The foot of a robot's vertical lift stands on ledges in the outer arm and carries a ball screw's bearings, the guide column and two end-of-stroke absorbers. From the screw axis (x forward) and the ledges' face: M6 threads at x = −88, −44 and +37, y = ±64 mm; a 28 mm shaft passes at x = +60, two 16 mm rods at x = −5, y = ±46. The column is a channel from x = −94 to −32, 82 mm wide with 14 mm walls, open to the front; a 48 mm wide slide runs inside it, reaches x = −25 and dips below the column's foot. Its rail, 23 mm wide with its back at x = −80, ends 30 mm below that foot. The bearings are two of 15 × 35 × 11 mm under a retainer with four M4 screws on 28 × 48 mm. The carriage comes down to 42 mm, where M14 × 1.5 absorbers, whose buttons stand 16 mm out, take 42 J in 11.7 mm. The lift pulls with up to 2,400 N. Quantity: 600 a year.

Column and screw must stand parallel, so the column's seat, the bearing seat and the dowel holes are cut in one set-up, in a block milled from 6061-T6 plate.

The height is 42 − 16 = 26 mm, which puts the absorbers flush with the top. They take 42 / 0.0117 = 3.6 kN between them, through threads as deep as the block, at x = +20, y = ±47 mm.

The bearing seat is 21.7 mm deep. The pair is 22 mm high and stands 0.3 mm proud, so the retainer clamps the outer rings. The seat's depth is held to ±0.03 mm, so any pair over 21.73 mm high is clamped. But rings made for pairs may each be 0.25 mm narrow, and a pair of 22 − 0.5 = 21.5 mm would lie loose. So each pair is measured, and one of 21.75 mm or less gets a 0.3 mm shim ring between its outer ring and the retainer: 21.5 + 0.3 = 21.8 mm. The 4.3 mm lip below sees 2,400 / (π × 35 × 4.3) = 5 MPa in shear.

A window 53 mm wide lets the slide dip through, and starts 1 mm behind its rail. A 39 mm notch in the front edge clears the shaft, and 20 mm holes clear the rods. Six M6 screws from below and two 6 mm dowels hold the column.

The part in CadQuery (millimetres):

```python
"""Screw support. The lift's foot, drawn in the robot's coordinates: the screw axis is at x = 1140, the ledges' face at z = 583.
Its screws into the ledges are tightened at the bottom of the stroke, where the 28 mm shaft and the rods have centred it."""

import cadquery as cq

DOWEL_L = 24
LEDGE_SCREW_Y = 64
LEDGE_TOP = 583
ROD_X = 1135
ROD_Y = 46
SCREW_BEARING = (15, 35, 11)
PROUD = 0.3
RETAINER_PITCH = (28, 48)
SCREW_X = 1140
SUPPORT, SUPPORT_TOP, SUPPORT_SCREW_X = (1042, 1200, 73, 12), 609, (1052, 1096, 1177)  # from, to, half width, corner
SUPPORT_WINDOW, SUPPORT_NOTCH, ROD_WAY = (1059, 1117.5, 26.5, 6), 39, 20  # let the slide with its rail, the 28 mm shaft and the rods pass
BUFFER_AT, BUFFER = (1160, 47), dict(thread=14, length=70, stroke=12, rod=5, button=11, nut=(17, 5))  # M14 x 1.5, flush with the support's top
COLUMN_HALF = 41
COLUMN_WALL = 14
COLUMN_SCREW_X, COLUMN_DOWEL_X, COLUMN_DOWEL_D = (1053, 1078, 1101), 1065.5, 6
THREAD_PITCH = {4: 0.7}
TAP_DRILL = {4: 3.3}
CLEAR = {6: 6.6}
COUNTERBORE = {6: 11}
REAMING = 0.2


def both_sides(xs, y):
    return [(x, side * y) for x in xs for side in (-1, 1)]


RODS = both_sides([ROD_X], ROD_Y)
BUFFERS = both_sides([BUFFER_AT[0]], BUFFER_AT[1])
SUPPORT_SPOTS = both_sides(SUPPORT_SCREW_X, LEDGE_SCREW_Y)
COLUMN_SPOTS, COLUMN_DOWELS = (both_sides(xs, COLUMN_HALF - COLUMN_WALL / 2) for xs in (COLUMN_SCREW_X, [COLUMN_DOWEL_X]))
RETAINER_SPOTS = both_sides([SCREW_X - RETAINER_PITCH[0] / 2, SCREW_X + RETAINER_PITCH[0] / 2], RETAINER_PITCH[1] / 2)
SUPPORT_H = SUPPORT_TOP - LEDGE_TOP

SCREW_SHOULDER = SUPPORT_TOP + PROUD
SCREW_BEARING_LOW = SCREW_SHOULDER - 2 * SCREW_BEARING[2]


def block(x0, x1, half, r):
    """A plate of the support's height with rounded corners."""
    return (
        cq.Workplane("XY", origin=((x0 + x1) / 2, 0, LEDGE_TOP))
        .rect(x1 - x0, 2 * half)
        .extrude(SUPPORT_H)
        .edges("|Z")
        .fillet(r)
    )


def bearing_seat(lead=0.5):
    """The bearing's seat with a lead-in, and the way through below it."""
    seat_r = SCREW_BEARING[1] / 2
    way_r = (SCREW_BEARING[1] - 5) / 2
    return (
        cq.Workplane("XZ", origin=(SCREW_X, 0, 0))
        .polyline([
            (0, LEDGE_TOP),
            (way_r, LEDGE_TOP),
            (way_r, SCREW_BEARING_LOW),
            (seat_r, SCREW_BEARING_LOW),
            (seat_r, SUPPORT_TOP - lead),
            (seat_r + lead, SUPPORT_TOP),
            (0, SUPPORT_TOP),
        ])
        .close()
        .revolve(360, (0, 0), (0, 1))
    )


notch = cq.Workplane("XY", origin=(SUPPORT[1], 0, LEDGE_TOP)).circle(SUPPORT_NOTCH / 2).extrude(SUPPORT_H)

support = block(*SUPPORT).cut(notch).cut(block(*SUPPORT_WINDOW)).cut(bearing_seat())

support = (
    support.faces(">Z").workplane(origin=(0, 0, 0)).tag("top")
    .pushPoints(SUPPORT_SPOTS).cboreHole(CLEAR[6], COUNTERBORE[6], 7)
    .workplaneFromTagged("top").pushPoints(COLUMN_DOWELS).hole(COLUMN_DOWEL_D - REAMING)
    .workplaneFromTagged("top").pushPoints(COLUMN_DOWELS).hole(COLUMN_DOWEL_D, DOWEL_L / 2)
    .workplaneFromTagged("top").pushPoints(RODS).hole(ROD_WAY)
    .workplaneFromTagged("top").pushPoints(RETAINER_SPOTS).hole(TAP_DRILL[4], 10 + 2.5 * THREAD_PITCH[4])
    .workplaneFromTagged("top").pushPoints(RETAINER_SPOTS).hole(4, 10)
    .workplaneFromTagged("top").pushPoints(BUFFERS).hole(BUFFER["thread"])
)

support = (
    support.faces("<Z").workplane(origin=(0, 0, 0))
    .pushPoints(COLUMN_SPOTS).cboreHole(CLEAR[6], COUNTERBORE[6], 7)
)

result = support
```
